This is the front end of a hand-held 230 V, 32 A car charging plug. Sizes are in mm from its axis and shoulder, with y up.

- Car side to SAE J1772: 43.8 outside, 35.2 inside, 33.5 long, keyed below.
- Five sockets enter from behind (x, y; front/rear diameter; tip ahead):
  - two power: ±7.85, 6.8; 6/7.5; 27
  - earth: 0, −10.6; 5/6.5; 29
  - two signal: ±10.65, −5.6; 3.4/5; 23
- Their diameters change 13 ahead.
- A rubber seal lies 7 to 11 behind the shoulder, then a screwed retainer to 14, then poured resin to 25.
- A 35.6 rubber ring grips the bore's rear.
- Two handle shells, 51.4 across, close round it. Their front wall lies 4.05 to 6.65 behind, with a 41.4 hole, notched at top and bottom 2.9 wide and out to 22.5 from the axis. A keel under the shells, 8 wide, reaches 28.7 below the axis. No turning.
- From 11.5 behind, a screw boss hangs 17.4 above the axis.
- Load: 100 N across the handle, 170 behind.
- Outdoors, 50 °C; 20,000 a year.

One piece has to fit the car, insulate five sockets and lock into the handle. I injection-mould it in flame-retardant, glass-filled nylon, which stays stiff beside warm live copper. 

- **Shell:** 0.5° of draft takes it from 43.45 mm at the tip to 44.0 mm at the shoulder, either side of 43.8. A groove over the key drains the bore.
- **Tubes:** each socket has its own. A step in the bore stops a withdrawn pin from pulling the socket forward.
- **Neck:** flange and 45 mm collar leave a 3 mm groove for the shells' wall, and two lugs stop turning. The handle's 16 N·m loads the collar's edge with 16,000 / (π × 21.6²) = 11 N/mm, about 8 MPa at its root.
- **Cup:** 31 mm inside, it clears the sockets. The boss above keeps its wall thin, 1.4 mm at the rim.
- **Post:** the retainer's screw hole is blind, so it opens no leak into the bore.

The part in CadQuery (millimetres):

```python
"""Nose."""

from math import radians, tan
import cadquery as cq

NOSE_D, NOSE_BORE, NOSE_L = 43.8, 35.2, 33.5  # SAE J1772 / IEC 62196-2 Type 1
BARREL = 25.7
FLANGE = 4
NECK_D = 41
NECK = 7
SEAL_END = 11
COLLAR_D = 45
COLLAR_END = 10
CUP = 31
CUP_END = 26
POST = 7
KEEL = 28.7
KEEL_W = 8
TUBE_TIP = -31
BODY_FROM = -13
CONTACTS = {  # pins and places to SAE J1772; earth mates first and the signals last
    "power": dict(at=[(-7.85, 6.8), (7.85, 6.8)], pin=3.6, tube=10.4, tip=-27, band=4.5, seat=10, socket=6, body=7.5, crimp=6.2, wire=4.3, core=5.7),
    "earth": dict(at=[(0, -10.6)], pin=2.8, tube=9.5, tip=-29, band=3.7, seat=10, socket=5, body=6.5, crimp=5.2, wire=3.5, core=4.9),
    "signal": dict(at=[(-10.65, -5.6), (10.65, -5.6)], pin=1.5, tube=7.1, tip=-23, band=2.4, seat=7, socket=3.4, body=5, crimp=2.8, wire=1.5, core=2.4)}


def pegs(spots, d, tip, root, draft=0.6):
    """Drafted bosses or cored holes: d across at the tip, wider toward the root."""
    radii = (d / 2 + abs(tip - root) * tan(radians(draft)), d / 2)
    peg = cq.Solid.makeCone(*(radii if root < tip else radii[::-1]), abs(tip - root), pnt=cq.Vector(0, 0, min(tip, root)))
    return cq.Workplane("XY").pushPoints(spots).eachpoint(lambda loc: peg.moved(loc))


def pads(spots, length, width, tip, root, draft=0.7):
    """Drafted ribs, lugs or pockets: length by width at the tip, wider toward the root."""
    more = 2 * abs(tip - root) * tan(radians(draft))
    pad = (
        cq.Workplane("XY", origin=(0, 0, root))
        .rect(length + more, width + more)
        .workplane(offset=tip - root)
        .rect(length, width)
        .loft(ruled=True, combine=False)
        .val()
    )
    return cq.Workplane("XY").pushPoints(spots).eachpoint(lambda loc: pad.moved(loc))


flange = cq.Workplane("XY").circle(BARREL).extrude(FLANGE, taper=1)
keel = (
    cq.Workplane("XY", origin=(0, 4 - KEEL, 0))
    .placeSketch(cq.Sketch().rect(KEEL_W, 8).vertices().fillet(1))
    .extrude(FLANGE, taper=1)
)

nose = (
    pegs([(0, 0)], NOSE_D - 0.35, -NOSE_L, 0, draft=0.5)
    .faces("<Z").edges().chamfer(1.2)
    .union(pads([(0, -21.7)], 5.2, 5.6, 6 - NOSE_L, 0, draft=0.5))  # key, with a tapered tip
    .union(pads([(0, -21.7)], 2.2, 2.6, 2 - NOSE_L, 6 - NOSE_L, draft=20))
    .union(flange.union(keel))
    .union(pegs([(0, 0)], NECK_D, NECK, FLANGE))
    .union(pegs([(0, 0)], COLLAR_D, COLLAR_END, NECK, draft=1))  # the shells' front wall lies between flange and collar
    .union(pegs([(0, 0)], CUP + 3.2, CUP_END, COLLAR_END))  # cup in which the crimps are potted
    .cut(pegs([(0, 0)], CUP, NECK, CUP_END))
    .cut(pegs([(0, 0)], NOSE_BORE - 0.3, NECK - 4, -NOSE_L, draft=0.5))
    .cut(pads([(0, -17.5)], 2, 3, NECK - 4, -NOSE_L, draft=0.5))  # drain groove over the key
    .union(pads([(0, s * 20.7) for s in (-1, 1)], 2.6, 3, NECK, FLANGE))  # lugs against turning
    .union(pegs([(0, 0)], POST, SEAL_END, NECK))
    .cut(pegs([(0, 0)], 2.25, NECK - 3, SEAL_END))
)
for c in CONTACTS.values():
    nose = (
        nose.union(pegs(c["at"], c["tube"] - 0.5, TUBE_TIP, NECK - 3, draft=0.5))
        .cut(pegs(c["at"], c["body"] + 0.15, BODY_FROM - 0.1, NECK))
        .cut(pegs(c["at"], c["socket"] + 0.25, c["tip"] - 0.4, BODY_FROM))
        .cut(pegs(c["at"], c["pin"] + 0.4, c["tip"] - 0.4, TUBE_TIP, draft=8))
    )

result = nose
```
